We need the floor and side walls of a roof bay that stows a drone 650 mm wide, 950 long and 350 high; flat plates close its two ends separately. It rests on two cross frames 580 mm apart and, between them, on two lengthwise bearers 40 mm wide at ±150 from the centre line. All are welded steel with level tops.

A round landing pad 640 mm across bolts to the floor, midway along, with four M6 screws on a 560 mm circle at 45 degrees. It may carry the full 500 kg payload through 3 g bumps. The hatch's rams leave 840 mm across outside the walls, and the shut hatch comes down to 414 mm above the supports. Rain gets in when the hatch is open, and a shelf of electronics lies underneath, up to 355 mm behind the pad's centre. Thirty a year.

One sheet, laser-cut and folded twice into a U, gives floor and walls without a seam along the bottom where water would stand. It is 3 mm S355, so it welds to its steel supports.

The floor thickness is set by the payload. At 3 g, 14.7 kN spread over the pad is 0.046 N/mm². Between the bearers' inner edges, 260 mm apart, the sheet bends by 0.046 x 260² / 12 = 259 N mm per millimetre, which is about 170 MPa.

The U is 760 mm wide outside, so 754 inside leaves 52 mm on each side of the drone and stays clear of the rams. Its length of 1,150 mm gives 100 mm at each end. The walls are 340 mm high and stop below the hatch. Besides the four pad holes there are two 12 mm drains, 30 mm from the rear edge: 545 mm behind the pad's centre and well past the shelf. The pad holes, though, lie above the shelf, 198 mm ahead of and behind the pad's centre, and a plain screw and nut in a 6.6 mm hole would let water through. So each hole is filled with polyurethane sealant as its screw goes in, and the nut is tightened while the sealant is wet.

The part in build123d (millimetres):

```python
"""Bay tub. Y points up and Z to the front; the origin is on the floor's underside, at its middle."""

import math
from build123d import *
from build123d.topology import SkipClean

AXLE_Y = 1275
FRAME_TOP = 660
FRAME_X = 770
FRAME_Y = 580
BEAM = 60
RAIL = 50
RAIL_X = 175
UPPER_RAIL_Z = 563
POST_Y = 290
RAIL_START = -POST_Y - RAIL / 2
NOSE_TOP = 750
GUARD_PLATE = 12
GUARD_X = RAIL_X + RAIL / 2 + GUARD_PLATE
COWL_X = 441
COWL_Y = 150
PACK = (1400, 1000, 250)
PACK_WALL = 3
PACK_FLANGE = 34
POD_SILL_X = 600
POD_SILL = (60, 40)
BAY_Z = 1000
BAY = (760, 1150, 340)
POD_STAY_LAP = 30
CLEAR = {3: 3.4, 4: 4.5, 5: 5.5, 6: 6.6, 8: 9, 10: 11, 12: 13.5}
RIVET_HEAD = 0.6
WALL = 5
NOSE_Y = -1690
Y = Vector(0, 1, 0)
Z = Vector(0, 0, 1)


def polar(radius, angle):
    return radius * math.cos(math.radians(angle)), radius * math.sin(math.radians(angle))


def circle_of(count, diameter, z=0.0, start=0.0):
    return [Vector(*polar(diameter / 2, start + 360 * k / count), z) for k in range(count)]


def outline(points, radius=0.0):
    """A face with rounded corners; a point's third number is a radius of its own."""
    corners, edges, ends = [Vector(*p[:2]) for p in points], [], []
    for k, (p, here) in enumerate(zip(points, corners)):
        a, b = ((corners[m % len(corners)] - here).normalized() for m in (k - 1, k + 1))
        r, half = p[2] if len(p) > 2 else radius, math.radians(a.get_angle(b)) / 2
        ends.append((here + a * r / math.tan(half), here + b * r / math.tan(half)))
        if r:
            edges.append(Edge.make_three_point_arc(ends[-1][0], here + (a + b).normalized() * (r / math.sin(half) - r), ends[-1][1]))
    face = Face(Wire(edges + [Edge.make_line(ends[k - 1][1], ends[k][0]) for k in range(len(ends))]))
    return face if face.normal_at().Z > 0 else -face


def rods(points, d, length, way=Z, mode=Mode.ADD):
    add([Solid.make_cylinder(d / 2, length, Plane(Vector(p), z_dir=way)) for p in points], clean=SkipClean.clean, mode=mode)


def drill(points, d, depth, way=Z):
    rods(points, d, depth, way, Mode.SUBTRACT)


def folded(points, thick):
    """The section of a sheet that lies to the left of a polyline, bent at a radius of 1.5 x its thickness."""
    line = [Vector(*p) for p in points]
    lefts = [Z.cross(b - a).normalized() for a, b in zip(line, line[1:])]
    near, far = [], []
    for p, a, b in zip(line, lefts[:1] + lefts, lefts + lefts[-1:]):
        bend = a.cross(b).Z
        q = p + (a + b) * (thick / (1 + a.dot(b)))
        near.append((p.X, p.Y, thick * (1.5 + (bend > 0)) * (a is not b)))
        far.append((q.X, q.Y, thick * (1.5 + (bend < 0)) * (a is not b)))
    return outline(near + far[::-1])


STAY_HEIGHT, NOSE_REACH = NOSE_TOP - WALL - RIVET_HEAD - UPPER_RAIL_Z - RAIL / 2, -NOSE_Y - WALL - AXLE_Y + RAIL_START
PACK_SECTION = [(PACK_FLANGE, PACK[2]), (0, PACK[2]), (0, 0)]
POD_Z, POD_SIDE = FRAME_TOP + POD_SILL[1], POD_SILL_X + POD_SILL[0] / 2
FOLDS = {  # section, thickness, length
    "cover stay": ([(-192, 0), (-160, 0), (-110, STAY_HEIGHT - 3), (110, STAY_HEIGHT - 3), (160, 0), (192, 0)], 3, 50),
    "nose bracket": ([(-192, 0), (-150, 0), (-125, NOSE_REACH - 3), (125, NOSE_REACH - 3), (150, 0), (192, 0)], 3, 50),
    "nose liner": ([(GUARD_X, -1612), (348, -1612), (COWL_X + 10, -1480), (COWL_X + 10, -AXLE_Y - COWL_Y)], 3, 280),
    "strut cowl": ([(COWL_Y, 478), (COWL_Y, 615), (COWL_Y - 40, 655), (40 - COWL_Y, 655), (-COWL_Y, 615), (-COWL_Y, 478)], 3, 74),
    "arch liner": ([(430, -925), (FRAME_X + 15, -698), (FRAME_X + 15, -FRAME_Y - BEAM / 2)], 3, 320),
    "pack side": (PACK_SECTION, PACK_WALL, PACK[1]),
    "pack end": (PACK_SECTION, PACK_WALL, PACK[0] + 2 * PACK_FLANGE),
    "board cover": ([(-204, 0), (-172, 0), (-172, 118), (172, 118), (172, 0), (204, 0)], 2, 140),
    "pod stay": ([(BAY[0] / 2, BAY_Z + 15 + POD_STAY_LAP), (BAY[0] / 2, BAY_Z + 5), (POD_SIDE, POD_Z + 5), (POD_SIDE, POD_Z - POD_STAY_LAP)], 4, 150),
    "bay tub": ([(-BAY[0] / 2, BAY[2]), (-BAY[0] / 2, 0), (BAY[0] / 2, 0), (BAY[0] / 2, BAY[2])], 3, BAY[1])}


def fold(name):
    section, thick, length = FOLDS[name]
    extrude(folded(section, thick), length / 2, both=True)


with BuildPart() as tub:
    fold("bay tub")
    drill([(p.X, 0, p.Y) for p in circle_of(4, 560, 0, 45)], CLEAR[6], 3, Y)  # filled with sealant as the pad's screws go in
    drill([(x, 0, 30 - BAY[1] / 2) for x in (-300, 300)], 12, 3, Y)  # drains, behind the electrics

result = tub.part
```
